This piece closes one end of a welded fork carriage and anchors a hydraulic cylinder. It stands between two horizontal rails, each 55 mm deep, with 380 mm between them; 68 mm of length is free at the rail ends. Take mid-height and the rails' front face as datum. The cylinder's axis is 25 mm back and 150 mm down. Its flat base, 48 mm across, pushes on the inner face with 17.6 kN and pulls back with 10.7 kN through an M20 bolt. The bolt is tightened on a sleeve 25 mm across and 48 mm long, with a 37 x 3 mm washer and a 12.5 mm head, none of which may stand out of the end. The base must float 1.5 mm sideways and 1 mm lengthwise. A 5 mm pin stands 8 mm out of it, 20 mm above the axis, to stop it turning. At the carriage's other end the cylinder sits 150 mm up. We need 600 a year, for outdoor use.

The cylinder is low at one end of the carriage and high at the other, so one bar turned over serves both. I saw it from S355 flat bar, 65 x 55 mm and 380 mm long, which welds straight to the rails.

A recess 18 mm deep in the outer face leaves 47 mm under the washer, 1 mm less than the sleeve: that is the end play. Sleeve, washer and head then stand 16.5 mm high in the 18. The recess is 46 mm wide, so the washer can float, and open to the front, so a cutter runs in from the side.

The bolt's hole is 28 mm, giving the sleeve 1.5 mm all round. The pin gets an 8 mm hole, 10 mm deep, for the same float. The base bears at about 15 MPa. Taken as propped at its ends, the bar bends at about 63 MPa beside the hole. The outer front corner at the other end is relieved, 80 x 20 mm and 30 deep.

CAD program (FreeCAD, mm):

```python
"""End bar."""

import FreeCAD as App
import Part
from FreeCAD import Vector

RAIL_D = 55
RAIL_H = 80
RAIL_X = 20
RAIL_PITCH = 460
BAR_W, BAR_L = 65, RAIL_PITCH - RAIL_H
CYL_X, CYL_DZ = 45, 150  # cylinder axes, above and below the middle
RECESS_W, RECESS_DEEP = 46, 18
RELIEF_L, RELIEF_D, RELIEF_DEEP, RELIEF_R = 80, 20, 30, 12
FLOAT, END_PLAY = 1.5, 1
ANCHOR_SLEEVE = (21, 25, BAR_W - RECESS_DEEP + END_PLAY)
ANCHOR_HOLE = ANCHOR_SLEEVE[1] + 2 * FLOAT
PEG_D = 5
PEG_L = 16
PEG_R = 20
PEG_HOLE, PEG_DEEP = PEG_D + 2 * FLOAT, PEG_L / 2 + 2


def drilled(d, depth):
    """A blind hole with the drill's point, down from the origin."""
    down = Vector(0, 0, -1)
    hole = Part.makeCylinder(d / 2, depth, Vector(0, 0, 0), down)
    point = Part.makeCone(d / 2, 0, 0.3 * d, Vector(0, 0, -depth), down)
    return hole.fuse(point)


PEG_AT = Vector(CYL_X - RAIL_X, 0, PEG_R - CYL_DZ)

axis_x = CYL_X - RAIL_X

bar = Part.makeBox(RAIL_D, BAR_W, BAR_L, Vector(0, -BAR_W, -BAR_L / 2))

# recess for the anchor bolt, open to the front
low, high = -CYL_DZ - RECESS_W / 2, -CYL_DZ + RECESS_W / 2
sides = Part.makePolygon([
    Vector(axis_x, -BAR_W, high),
    Vector(0, -BAR_W, high),
    Vector(0, -BAR_W, low),
    Vector(axis_x, -BAR_W, low),
])
end = Part.Arc(
    Vector(axis_x, -BAR_W, low),
    Vector(axis_x + RECESS_W / 2, -BAR_W, -CYL_DZ),
    Vector(axis_x, -BAR_W, high),
).toShape()
recess = Part.Face(Part.Wire(sides.Edges + [end])).extrude(Vector(0, RECESS_DEEP, 0))
bar = bar.cut(recess)

# relieved corner at the other end
relief = Part.makeBox(
    2 * RELIEF_D,
    2 * RELIEF_DEEP,
    2 * RELIEF_L,
    Vector(-RELIEF_D, -BAR_W - RELIEF_DEEP, BAR_L / 2 - RELIEF_L),
)
upright = [e for e in relief.Edges if abs(e.tangentAt(e.FirstParameter).y) > 0.9]
relief = relief.makeFillet(RELIEF_R, upright)
bar = bar.cut(relief)

anchor_hole = Part.makeCylinder(
    ANCHOR_HOLE / 2, BAR_W, Vector(axis_x, -BAR_W, -CYL_DZ), Vector(0, 1, 0)
)
bar = bar.cut(anchor_hole)

peg_hole = drilled(PEG_HOLE, PEG_DEEP).rotated(Vector(0, 0, 0), Vector(1, 0, 0), -90)
bar = bar.cut(peg_hole.translated(PEG_AT))

result = bar
Part.show(result)
```
